- Joins two servo motors onto the hollow input sleeve of a reducer that swings a heavy robot arm.
- Datum: the sleeve's axis, z = 0 on the reducer's output face.
- Sleeve: 160 mm outside, with no shoulder, ending at z = 42. Its key is 20 wide and 28 long, centred at z = 27, and stands 4.5 mm proud.
- Two pinions: 26 teeth, module 2.5, 20° pressure angle, unshifted, from z = 12 to 42. Their axes lie 165 mm from the datum, 208° apart.
- Room: a round chamber of 520 mm with its ceiling at z = 45.
- Each motor gives 45 N m rated and 115 N m peak, up to 3,000 rpm, in both directions with frequent reversals.
- Runs in an oil bath.
- 150 needed a year.

The centre distance fixes the teeth: 2 x 165 / 2.5 - 26 = 106, for a ratio of 4.08. At peak each pinion pushes with 115 / 0.0325 = 3.5 kN. Over a 30 mm face at module 2.5 that is 47 MPa before the tooth-form factors, repeated at every reversal. So I use 16MnCr5, turned, hobbed and case-hardened. The flanks stay as hobbed, and teeth cut 0.15 mm thin allow for distortion in the quench. The bore has no such room, as the quench can move it by the whole of its shrink, so it is ground to size afterwards, centred by the teeth.

The face matches the pinions' 30 mm and ends flush with the sleeve, 3 mm under the ceiling. The gear is a plain ring with no web. Between keyway and tooth root there are still 44 mm of metal.

The bore is 0.1 mm under the sleeve. Heated to 180 °C it opens by nearly 0.3, drops on, and grips without play. The sleeve has no shoulder, so blocks under the gear must hold it flush with the sleeve's end until it grips. A keyway backs up the shrink fit.

CAD program (build123d, mm):

```python
"""Swing gear. Its lower face is on z = 0 here, which is z = 12 from the brief's datum."""

import math
from collections import namedtuple
from functools import cache
from build123d import *

SHRINK = {32: 0.025, 40: 0.04, 160: 0.1}
Key = namedtuple("Key", "w h sunk length")
KEYS = {20: Key(6, 6, 3.5, 22), 25: Key(8, 7, 4, 22), 32: Key(10, 8, 5, 25), 40: Key(12, 6, 4, 28), 70: Key(12, 8, 5, 28), 160: Key(20, 12, 7.5, 28)}  # by shaft; DIN 6885 up to 40
Teeth = namedtuple("Teeth", "count module angle shift")
MODULE, GEAR_W, BACKLASH = 2.5, 30, 0.15
SWING_GEAR_TEETH = 106


def polar(r, angle):
    return r * math.cos(math.radians(angle)), r * math.sin(math.radians(angle))


def ring(r, count, first=0.0):
    return [polar(r, first + k * 360 / count) for k in range(count)]


def groups(rows, first):
    """Three groups of screws between a cycloidal reducer's three cranks; rows of (radius, count, degrees apart)."""
    return [polar(r, first + 120 * g + (k - (count - 1) / 2) * step) for g in range(3) for r, count, step in rows for k in range(count)]


Reducer = namedtuple("Reducer", "flange flange_t body depth case_screws case_m carrier face carrier_screws carrier_m pilot sleeve bore ratio kg")
REDUCERS = {
    "A1": Reducer(890, 45, 760, 140, ring(422, 36, 5), 16, 680, 65, ring(310, 24, 7.5), 20, 560, 160, 140, 76, 520),
    "A2": Reducer(540, 40, 460, 150, ring(250, 24, 7.5), 16, 410, 75, groups([(176, 6, 13), (141, 4, 14)], 90), 20, 110, 70, 40, 151, 235),
    "A3": Reducer(490, 35, 410, 110, ring(227, 24, 7.5), 16, 350, 60, groups([(150, 5, 13), (120, 4, 15), (90, 2, 20)], 0), 16, 100, 70, 40, 151, 140),
    "A4": Reducer(440, 30, 370, 80, ring(203, 36, 5), 10, 330, 55, groups([(146, 8, 9)], 90), 12, 200, 70, 46, 184, 78),
    "A5": Reducer(400, 30, 330, 30, ring(185, 24, 7.5), 10, 290, 85, ring(155, 30, 6), 10, 270, 44, 20, 184, 56),
    "A6": Reducer(370, 40, 280, 35, ring(170, 30, 6), 10, 250, 95, ring(100, 24, 7.5)[1:], 12, 160, 40, 0, 153, 48),
}
R1, R2, R3, R4, R5, R6 = REDUCERS.values()


def rod(d, z0, z1, plane=Plane.XY):
    return Solid.make_cylinder(d / 2, z1 - z0, plane.offset(z0))


def outline(points, r=0):
    face = Face(Wire.make_polygon([(u, v, 0) for u, v in dict.fromkeys(points)]))
    return face.fillet_2d(r, face.vertices()) if r else face


def oblong(u0, u1, v0, v1, r=0):
    return outline([(u0, v0), (u1, v0), (u1, v1), (u0, v1)], r)


def curve(points, tangents=None):
    return Edge.make_spline([Vector(*p) for p in points], tangents and [Vector(*t) for t in tangents])


def lines(*points):
    return [Edge.make_line(a, b) for a, b in zip(points, points[1:])]


def prism(face, z0, z1, plane=Plane.XY):
    return Solid.extrude(face.moved(plane.offset(z0).location), plane.z_dir * (z1 - z0))


def cut(*solids):
    add(list(solids), mode=Mode.SUBTRACT)


def keyway_top(d):
    return d / 2 - KEYS[d].sunk + KEYS[d].h + 0.3


def keyed_bore(d, z0, z1, shrink=0):
    return rod(d - shrink, z0, z1) + prism(oblong(0, keyway_top(d), -KEYS[d].w / 2, KEYS[d].w / 2), z0, z1)


def involute_outline(size, root, tip, backlash):
    teeth, pitch, angle = size.count, size.module * size.count / 2, math.radians(size.angle)
    base, thicker = pitch * math.cos(angle), 2 * size.shift * size.module * math.tan(angle) - backlash
    unwound = lambda r: math.degrees(math.tan(math.acos(min(base / r, 1))) - math.acos(min(base / r, 1)))
    half = lambda r: 90 / teeth + math.degrees(thicker / 2 / pitch) + unwound(pitch) - unwound(r)
    start = max(base, root)
    radii = [start + (tip - start) * f for f in (0, 0.15, 0.4, 0.7, 1)]
    edges = []
    for k in range(teeth):
        a = k * 360 / teeth
        for way in (-1, 1):
            edges.append(curve([polar(r, a + way * half(r)) for r in radii]))
            if start > root:
                edges += lines(polar(root, a + way * half(root)), polar(start, a + way * half(root)))
        edges.append(Edge.make_three_point_arc(polar(tip, a - half(tip)), polar(tip, a), polar(tip, a + half(tip))))
        edges += lines(polar(root, a + half(root)), polar(root, a + 360 / teeth - half(root)))
    return Face(Wire(edges))


def hobbed_root(size):
    return size.module * (size.count / 2 + size.shift - 1.25)


@cache
def make_gear(teeth, bore):
    size = Teeth(teeth, MODULE, 20, 0)
    with BuildPart() as gear:
        extrude(involute_outline(size, hobbed_root(size), MODULE * (teeth / 2 + 1), BACKLASH), GEAR_W, (0, 0, 1))
        cut(keyed_bore(bore, 0, GEAR_W, SHRINK[bore]))
    return gear.part


result = make_gear(SWING_GEAR_TEETH, R1.sleeve)
```
